Design the block that holds the syringe barrel and the driven end of the lead screw. Datum: underside, below the screw's axis, at the left face; x right, y back.

- Barrels of 6.5 to 38 mm lie along x above the screw; their flanges bear on the left face, with up to 210 N.
- Screw axis at height 8.5. A bush, 9 mm outside, sits at x 11 to 19. A thrust bearing, 10 mm across, bears leftward at x 21.5 with up to 285 N. Behind it runs a 13 mm pulley to x 40.5; the screw ends at x 43. A 6 mm belt leaves downward and must pass round the screw's end.
- Two 6 mm guide rods end here at y ±19, height 8.5.
- M4 screws from below at x 6 and 19, y ±12.
- An 8 mm clamp post slides upright at (17, 26). Its 12 mm spring pushes up with 16 N, 4 mm above the underside.

Wet bench, ethanol wipes; 1,500 yearly.

Rods and screw must run parallel, so their bores are cut from the left face in one set-up, in a milled block of 6061. Black anodising protects it from drips and wiping. The block is 51 x 59.5 x 24.5 mm.

A 120° groove, 6.5 mm deep, centres every barrel. The 38 mm one touches 9.5 mm from the middle, inside the groove's 11.3 mm half width.

The pulley's pocket opens downward: 26 x 17 mm, 16.5 mm high, with 3.5 mm corners for the cutter. It runs 4.5 mm past the screw's end so that the belt can be slipped round. Only 1.5 mm is left under the groove's bottom, but barrels rest on the flanks, not there.

A 2 mm web takes the thrust bearing. In shear round the bush's bore it sees 285 / (π x 9 x 2) = 5 MPa.

The rods' bores are 10 mm deep. The post gets 20.5 mm of guide above a 12.5 mm bore for its spring.

The model, in CadQuery:

```python
"""Syringe holder. Origin: on its underside, below the screw, at the face that the barrel's flange bears on."""

import math
import cadquery as cq


def tan(degrees):
    return math.tan(math.radians(degrees))


AXIS_Y, AXIS_H = 36.5, 8.5  # the lead screw, over the blocks' underside
ROD_D = 6
ROD_PITCH = 38
ROD_SEAT = 10
BLOCK_W, BLOCK_R = 51, 5
HOLDER_X, HOLDER_L, HOLDER_W, HOLDER_H = 56.5, 51, 59.5, 24.5
VEE_ANGLE, VEE_DEPTH = 120, 6.5
FIX_PITCH, FIX_DEPTH, HOLDER_FIX = 24, 11, (6, 19)  # M4 screws from below
JOURNAL_D, BEARING_D, BEARING_L, BEARING_AT = 5, 9, 8, 11  # in the holder
POCKET_AT, POCKET, POCKET_H, POCKET_R = 21.5, (26, 17), 16.5, 3.5  # in the holder
POST_X = 73.5
POST_Y = 62.5
POST_D = 8
SPRING_BORE, SPRING_BORE_H = 12.5, 4  # its upper seat, in the holder


def drilled(d, depth, core):
    """A blind tapped hole up from the origin; it runs on at its core size, with the point of its drill."""
    return (
        cq.Workplane("XZ")
        .polyline([
            (0, 0),
            (d / 2, 0),
            (d / 2, depth),
            (core / 2, depth),
            (core / 2, depth + 2),
            (0, depth + 2 + core / 2 / tan(59)),
        ])
        .close()
        .revolve(360, (0, 0), (0, 1))
    )


half_vee = VEE_DEPTH * tan(VEE_ANGLE / 2)
front, back = -BLOCK_W / 2, HOLDER_W - BLOCK_W / 2
holder = (
    cq.Workplane("YZ")
    .polyline([
        (front, 0),
        (back, 0),
        (back, HOLDER_H),
        (half_vee, HOLDER_H),
        (0, HOLDER_H - VEE_DEPTH),
        (-half_vee, HOLDER_H),
        (front, HOLDER_H),
    ])
    .close()
    .extrude(HOLDER_L)
    .edges("|X").edges("<Y").edges(">Z")
    .fillet(BLOCK_R)
)

# for the thrust bearing and the pulley; the belt passes the screw's end
pocket = (
    cq.Workplane("XY")
    .moveTo(POCKET_AT + POCKET[0] / 2, 0)
    .rect(*POCKET)
    .extrude(POCKET_H)
    .edges("|Z")
    .fillet(POCKET_R)
)
holder = holder.cut(pocket)

holder = (
    holder.copyWorkplane(cq.Workplane(cq.Plane((0, 0, AXIS_H), (0, 1, 0), (-1, 0, 0))))
    .pushPoints([(-ROD_PITCH / 2, 0), (ROD_PITCH / 2, 0)])
    .hole(ROD_D, ROD_SEAT)
    .pushPoints([(0, 0)])
    .cboreHole(BEARING_D, BEARING_D + 0.2, BEARING_AT, BEARING_AT + BEARING_L + 0.5)
    .pushPoints([(0, 0)])
    .hole(JOURNAL_D + 0.5, POCKET_AT + 1)
)

fix_hole = drilled(4, FIX_DEPTH, 3.3).val()
holder = holder.cut(
    cq.Workplane("XY")
    .pushPoints([(x, s * FIX_PITCH / 2) for x in HOLDER_FIX for s in (-1, 1)])
    .eachpoint(lambda loc: fix_hole.moved(loc))
)

holder = (
    holder.copyWorkplane(cq.Workplane(cq.Plane((POST_X - HOLDER_X, POST_Y - AXIS_Y, 0), (1, 0, 0), (0, 0, -1))))
    .pushPoints([(0, 0)])
    .cboreHole(POST_D, SPRING_BORE, SPRING_BORE_H)
)

result = holder
```
